The rope guide of our hoist rides on the turning drum and would turn with it if nothing held it. A steel tab on the guide leans against a fixed bar for that. I want a sliding shoe on the tab.

The tab is flat, 32 mm wide and 4 mm thick. It is straight from 157 to 180 mm from the drum axis, where it ends, and may be drilled. The bar is painted steel, 14 mm round, and runs along the drum. Its centre is 163 mm out, and its surface 5.2 mm from the tab's face; some of that gap must remain, so that the guide can move freely. On the tab's other side a rib ends 8 mm away.

The shoe slides 297 mm each way at 4.4 mm/s, under no more than the guide's friction. Expect dust and some grease. It must be replaceable. 2000 a year.

Bare steel would scrape the bar's paint off at every lift. PA6 slides on it quietly, with or without grease, and at this speed and load it hardly warms. Moulding gives the closed cap in one shot from a simple two-part tool.

The shoe is a cap that slips over the tab's last 20.5 mm. The bar touches it about 4 mm from its open end. Its two broad walls are 2.5 mm thick, which leaves 2.7 mm to the bar, and the outer edges are rounded.

The pocket has a draft of half a degree. It is 4.0 mm thick at the mouth and 3.6 mm at the bottom, so the shoe grips the tab as it is pushed on. Across the width it has 1.6 mm of play at the mouth, so only the thickness has to fit.

Friction along the bar could still work it loose. A 4 mm cross hole, drilled after moulding, therefore takes a spring pin through shoe and tab, 6 mm from the tab's end. Driving out the pin frees a worn shoe.

CAD program (CadQuery, mm):

```python
"""Guide shoe. It slides on the fixed bar and keeps the guide from turning.

The origin is the middle of its open end, 159.5 mm from the drum axis; z points outward, to the closed end.
"""

import cadquery as cq

OUTLET_T = 4
TONGUE_SPAN = (-10, 22)
SHOE_WALL, SHOE_DEPTH, MOULD_DRAFT = 2.5, 20.5, 0.5
SHOE_PIN_D, SHOE_PIN_L, SHOE_PIN_AT = 4, 8, 6  # from the end of the tab


def rounded(width, height, radius):
    return cq.Sketch().rect(width, height).vertices().fillet(radius).reset()


def drafted(sketch, length, angle, corner):
    """A body that narrows from start to end, where its edge is rounded."""
    return (
        cq.Workplane("XY")
        .placeSketch(sketch)
        .extrude(length, taper=angle)
        .faces(">Z")
        .edges()
        .fillet(corner)
    )


def shoe_pocket():
    """Its draft makes it grip the tab."""
    return drafted(rounded(TONGUE_SPAN[1] - TONGUE_SPAN[0] + 1.6, OUTLET_T, 0.9), SHOE_DEPTH + 0.5, MOULD_DRAFT, 0.65)


def shoe_body():
    return drafted(
        rounded(TONGUE_SPAN[1] - TONGUE_SPAN[0] + 2 * SHOE_WALL + 1, OUTLET_T + 2 * SHOE_WALL, 3),
        SHOE_DEPTH + SHOE_WALL,
        MOULD_DRAFT,
        2,
    )


shoe_pin = (
    cq.Workplane("XZ", origin=(0, 0, SHOE_DEPTH - SHOE_PIN_AT))
    .circle(SHOE_PIN_D / 2)
    .extrude(SHOE_PIN_L, both=True)
)

result = shoe_body().cut(shoe_pocket()).cut(shoe_pin)
```
